The part is a piston rod between a hand lever and a water cylinder. All lengths run from the cylinder's swivel axis. The floor of the bore is at 4 mm, the mouth at 38.2, and the outer face of its end collar at 39.7. The lever's pin is 3 mm in diameter and moves from 63.0 mm, with the piston on the floor, out to 82.9 mm. It sits between two bosses 4.8 mm apart.

The bore is 12.0 mm, slightly wider at the mouth. The collar guides the rod in a slot of 8.3 × 4.7 mm. A rubber seal snaps over the piston's head: it needs a 6.6 mm button 1.8 mm thick, a 5.2 mm neck 1.9 mm long, and a flange behind; the seal's front wall adds 1.8 mm ahead of the button. A child leaning on the lever with the piston far out pushes with 160 N. Make it for 150,000 a year, wet and lightly oiled.

The pin's nearest position sets the length: 63.0 less the floor's 4 and 0.2 mm of spare gives 58.8 mm from the seal's face to the eye. Acetal slides in bore and collar and takes no harm from water. The rod is moulded lying flat, with half of it in each side of the mould.

An 11.8 mm flange, 1.5 mm thick, guides the piston and backs the seal. The shank is 8 × 4.4 mm, which leaves 0.3 mm in the slot. Pockets on both faces leave an I-section with a 1.4 mm web, so that it cools evenly. Its thin direction decides buckling: over the 43 mm outside the collar it stands about π² × 2600 × 19.7 / 43² = 270 N, against 160.

The eye is 3.25 mm for the 3 mm pin, with 2.4 mm of material round it. The pin presses on it with 160 / (3 × 4.4) = 12 MPa.

The model, in FreeCAD:

```python
"""Long master rod, along x. x = 0 is the seal's face, and the rod itself begins at 1.8.
With the pin at its nearest, x = 0 lies 4.2 mm from the cylinder's swivel axis."""

import math
import FreeCAD as App
import Part
from FreeCAD import Vector

FINE = 0.6                                  # draft of the piston's pockets
PLAY = 0.25                                 # running fits, on the diameter
NEAR, FAR = 1, -1                           # the rod's two faces, toward +z and -z
LARGE = dict(bore=12, floor=4, piston=7, front=1.8, button=6.6, waist=5.2, rod=(8, 4.4), pin=3)
PISTON_PLAY = 0.2
LID = 1.5                                   # thickness of the piston's flange, the same as the collar's end plate
END_GAP = 0.2                               # left under a piston at the end of its range
LEVER_PIVOT = (-137, 10)
LEVER_ANGLE = 138.5
SHORT_THROW = -50                           # in degrees; this rod serves the three short ones
CRANK_R, CRANK_ANGLE = 19.5, -18            # the lever's pin, about the lever's pivot
MASTER = (-68.5, 17)


def polar(r, angle, centre=(0, 0)):
    return (centre[0] + r * math.cos(math.radians(angle)), centre[1] + r * math.sin(math.radians(angle)))


def plate(x0, x1, y0, y1, z, inset=0):
    """A rectangular wire at height z."""
    x0, x1, y0, y1 = x0 + inset, x1 - inset, y0 + inset, y1 - inset
    return Part.makePolygon([Vector(x0, y0, z), Vector(x1, y0, z), Vector(x1, y1, z), Vector(x0, y1, z), Vector(x0, y0, z)])


def crank_pin(angle):
    return polar(CRANK_R, angle + CRANK_ANGLE, LEVER_PIVOT)


def piston(size):
    """The head of a rod along x: a button for the seal, and the flange that guides it in the bore."""
    front, back, flange, web = size["front"], size["piston"], (size["bore"] - PISTON_PLAY) / 2, size["waist"] / 2 - 1.1
    button, waist = size["button"] / 2, size["waist"] / 2
    profile = [(front, 0), (front, button - 0.4), (front + 0.4, button), (2 * front, button), (2 * front, waist),
               (back - LID, waist), (back - LID, flange), (back, flange), (back, 0), (front, 0)]
    head = Part.Face(Part.makePolygon([Vector(x, r, 0) for x, r in profile]))
    head = head.revolve(Vector(0, 0, 0), Vector(1, 0, 0), 360)

    # The pockets have their nominal size at the button's radius, and run on past it.
    slope = math.tan(math.radians(FINE))
    for side in (NEAR, FAR):
        sections = [plate(2 * front - 0.4, back - LID - 0.1, -web, web, side * z, slope * (button - z))
                    for z in (button + 1, 0.6)]
        head = head.cut(Part.makeLoft(sections, True, True))
    return head


size = LARGE
length = math.dist(MASTER, crank_pin(LEVER_ANGLE + SHORT_THROW)) - size["floor"] - END_GAP

wide, thick = size["rod"]
end = length + wide / 2
bar = Part.makeBox(end - size["piston"], wide, thick, Vector(size["piston"], -wide / 2, -thick / 2))
bar = bar.makeFillet(wide / 2 - 0.1, [e for e in bar.Edges
                                      if e.CenterOfMass.x > end - 0.001 and abs(e.CenterOfMass.z) < 0.001])
rod = piston(size).fuse(bar).removeSplitter()

start = size["piston"] + 0.6
depth = thick / 2 - 0.7
for side in (NEAR, FAR):
    pocket = Part.makeBox(length - wide / 2 - 0.5 - start, wide - 2.6, depth,
                          Vector(start, 1.3 - wide / 2, 0.7 if side == NEAR else -thick / 2))
    pocket = pocket.makeFillet(0.8, [e for e in pocket.Edges if e.BoundBox.ZLength > depth / 2])
    rod = rod.cut(pocket)

rod = rod.cut(Part.makeCylinder((size["pin"] + PLAY) / 2, 2 * thick, Vector(length, 0, -thick)))

result = rod.removeSplitter()
Part.show(result)
```
